- Top of a turning stage; an open 200 mm wafer cassette stands on it, mouth toward -x. x, y from the middle of the stage's Ø200 drum; the swivel axis is at (-19, 19).
- Cassette: crossbar 12.7 mm wide at x 6, side rails at y ±83, located by five Ø6 pins with 4.02 mm shanks. Its runners enter two blocks, 24 x 32 mm, at (100, ±56), each held by two M3.
- Tray below: M4 screws at (-94, ±72) and (71, ±72), two 3 mm dowels at (6, ±10). A screwdriver must pass at (-94, 0) to turn the tray's rest stud.
- Sensing lever between plate and tray: 1.5 mm thick, pin 3 x 24 mm at (-7, 26), from x -27 to 50, swinging 8°. Its toe comes up at x 6. A 4.5 mm spring presses its tail at x -20.
- Two bumpers on the -y edge, at x -41 and 37.5.
- It must cover x -102 to 101 and y -111 to 118, within 190 mm of the axis.
- Load: 2 kg, or a 100 N hand. 150 a year.

The 190 mm limit decides the outline. At 232 x 244 mm the corner at (121, -122) would sweep 199 mm from the axis; rounded to R45, it sweeps 180 mm.

The plate is 11 mm of 6061. A nest 3 mm deep gives the cassette one flat floor and leaves 8 mm under it. A lip 3 mm high stands before the open side.

Four pin holes at x -3.5 and 15.5, y ±78, leave 13 mm for the crossbar. The fifth, at (6, -88), leaves 4 mm for one rail. The pins press into plain Ø4 holes.

The M4 heads sink into counterbores 4.5 mm deep, 0.5 mm below the nest. The lever lies in a groove in the underside, 5.5 mm deep; its pin drops into a 3.1 mm seat that the tray closes, so it needs no fastener.

Pin seats, dowel seats and lever groove are milled in one set-up, lip and nest in the second. The blue-black finish is anodised, with seats and threads masked.

The model, in CadQuery:

```python
"""Cassette plate. It lies on its cassette face: in service +z points down."""

import math
import cadquery as cq

FRONT_X, BACK_X, HALF_WIDTH = -111, 121, 122  # the cassette opens toward FRONT_X
CORNER_R, SWING_R = 3, 45  # the corner farthest from the swivel axis is cut back
FACE_Z = 3
SEAM_Z = 14
EDGE_BREAK = 0.3
LIP_X, LIP_Y, LIP_W, LIP_L, LIP_R = -110, 3.5, 6, 208, 1
NEST_Z, NEST_R = 6, 10  # the cassette's rails stand on the floor of the nest
NEST_SIDE = [(LIP_X + LIP_W, 118), (40, 118), (85, 78), (116, 78)]
BAR_X, BAR_ROOM = 6, 13  # for the 12.7 mm crossbar of a SEMI E1 cassette
RAIL_Y, RAIL_ROOM = 83, 4  # its side rails
PIN_D = 6
PIN_SEAT_D = 4
RUNNER_X, RUNNER_Y = 100, 56
RUNNER_SCREW_Y = 11
PLATE_SCREW_Y, PLATE_DOWEL_Y = 72, 10
PLATE_SCREW_Z, COUNTERBORE_D = 10.5, 8
BUTTON_X = (-41, 37.5)
BUTTON_Z = 11.5
BUTTON_STEM_D = 3
BUTTON_HOLE_DEEP = 8
REST_X = -94
RIB_X = 54
RIB_W = 34
LEVER_X = -7
LEVER_Y = 26
LEVER_SWING = 8
LEVER_TAIL = 20
LEVER_TIP = 57
TOE_W = 5
LEVER_SLOT_W = 4
LEVER_GROOVE_Z = 8.5
LEVER_PIN_L, LEVER_PIN_PLAY = 24, 0.1
SPRING_FITTED = 4
SPRING_ARM, SPRING_SEAT_D = 13, 5
SMALL_M = 3  # runner blocks
PLATE_M = 4
CLEAR = {3: 3.4, 4: 4.5, 5: 5.5}
DOWEL_D = 3
SEAT_GRIP = 0.02  # seats of pressed dowels are so much under size
REAM_STOCK, REAM_RUN_OUT = 0.2, 0.6  # a reamed hole is drilled so much smaller and deeper
DOWEL_SEAT_D = DOWEL_D - SEAT_GRIP
LEVER_Z = SEAM_Z - (DOWEL_D + LEVER_PIN_PLAY) / 2
TAIL_DROP = (LEVER_Z - LEVER_GROOVE_Z - LEVER_TAIL * math.sin(math.radians(LEVER_SWING))) / math.cos(math.radians(LEVER_SWING))
SPRING_AT = (LEVER_X - SPRING_ARM, LEVER_Y, LEVER_Z - TAIL_DROP - SPRING_FITTED)
SIDES = (-1, 1)
PIN_PLACES = [(BAR_X + i * (BAR_ROOM + PIN_D) / 2, j * (RAIL_Y - (RAIL_ROOM + PIN_D) / 2)) for i in SIDES for j in SIDES]
PIN_PLACES += [(BAR_X, -RAIL_Y - (RAIL_ROOM + PIN_D) / 2)]
LEVER_GROOVE = [(LEVER_X + x, LEVER_Y) for x in (-LEVER_TAIL, LEVER_TIP)], LEVER_SLOT_W, SEAM_Z - LEVER_GROOVE_Z  # end centres, width, depth
LEVER_PIN_SEAT = [(LEVER_X, LEVER_Y + side * (LEVER_PIN_L - 1) / 2) for side in SIDES], DOWEL_D + LEVER_PIN_PLAY, 2 * (SEAM_Z - LEVER_Z)
TOE_OPENING = [(BAR_X + side * (TOE_W + 1) / 2, LEVER_Y) for side in SIDES], LEVER_SLOT_W, SEAM_Z - NEST_Z
BUTTONS = [(x, 0) for x in BUTTON_X]
RUNNER_SCREWS = [(RUNNER_X, i * RUNNER_Y + j * RUNNER_SCREW_Y) for i in SIDES for j in SIDES]
PLATE_SCREWS = [(x, side * PLATE_SCREW_Y) for x in (REST_X, RIB_X + RIB_W / 2) for side in SIDES]
PLATE_DOWELS = [(BAR_X, side * PLATE_DOWEL_Y) for side in SIDES]


def pilot_d(d):
    """The drill that goes before a reamer."""
    return round(d - REAM_STOCK, 1)


def reamed_hole(body, places, d, depth):
    body = body.pushPoints(places).hole(d, depth)
    return body.pushPoints(places).hole(pilot_d(d), depth + REAM_RUN_OUT)


def long_hole(ends, width, depth):
    (x0, y0), (x1, y1) = ends
    return (
        cq.Workplane("XY", origin=((x0 + x1) / 2, (y0 + y1) / 2, SEAM_Z))
        .slot2D(math.dist(*ends) + width, width, math.degrees(math.atan2(y1 - y0, x1 - x0)))
        .extrude(-depth)
    )


plate = (
    cq.Workplane("XY", origin=((FRONT_X + BACK_X) / 2, 0, FACE_Z))
    .rect(BACK_X - FRONT_X, 2 * HALF_WIDTH)
    .extrude(SEAM_Z - FACE_Z)
    .edges("|Z and (<X or >Y)")
    .fillet(CORNER_R)
    .edges("|Z and >X and <Y")
    .fillet(SWING_R)
    .faces("|Z")
    .edges()
    .chamfer(EDGE_BREAK)
)

# lip before the cassette's open side
lip = (
    cq.Workplane("XY", origin=(LIP_X + LIP_W / 2, LIP_Y, 0))
    .rect(LIP_W, LIP_L)
    .extrude(FACE_Z)
    .edges("|Z")
    .fillet(LIP_R)
    .faces("<Z")
    .edges()
    .chamfer(EDGE_BREAK)
)

nest = (
    cq.Workplane("XY", origin=(0, 0, FACE_Z))
    .polyline([(x, -y) for x, y in NEST_SIDE] + NEST_SIDE[::-1])
    .close()
    .extrude(NEST_Z - FACE_Z)
    .edges("|Z")
    .fillet(NEST_R)
)

plate = plate.union(lip).cut(nest)
for ends, width, depth in (LEVER_GROOVE, LEVER_PIN_SEAT, TOE_OPENING):  # the tray closes the pin's seat
    plate = plate.cut(long_hole(ends, width, depth))

plate = (
    plate.copyWorkplane(cq.Workplane("XY", origin=(0, 0, SEAM_Z)))
    .pushPoints([SPRING_AT[:2]])
    .hole(SPRING_SEAT_D, SEAM_Z - SPRING_AT[2])
    .pushPoints(PIN_PLACES)
    .hole(PIN_SEAT_D)
    .pushPoints([(REST_X, 0)])  # a screwdriver reaches the rest stud
    .hole(PIN_D)
    .pushPoints(PLATE_DOWELS)
    .hole(DOWEL_SEAT_D)
    .pushPoints(RUNNER_SCREWS)
    .hole(SMALL_M)
)

plate = (
    plate.copyWorkplane(cq.Workplane(cq.Plane((0, 0, NEST_Z), (1, 0, 0), (0, 0, -1))))
    .pushPoints(PLATE_SCREWS)
    .cboreHole(CLEAR[PLATE_M], COUNTERBORE_D, PLATE_SCREW_Z - NEST_Z)
)

plate = plate.copyWorkplane(cq.Workplane("XZ", origin=(0, -HALF_WIDTH, BUTTON_Z)))
plate = reamed_hole(plate, BUTTONS, BUTTON_STEM_D, BUTTON_HOLE_DEEP)

result = plate
```
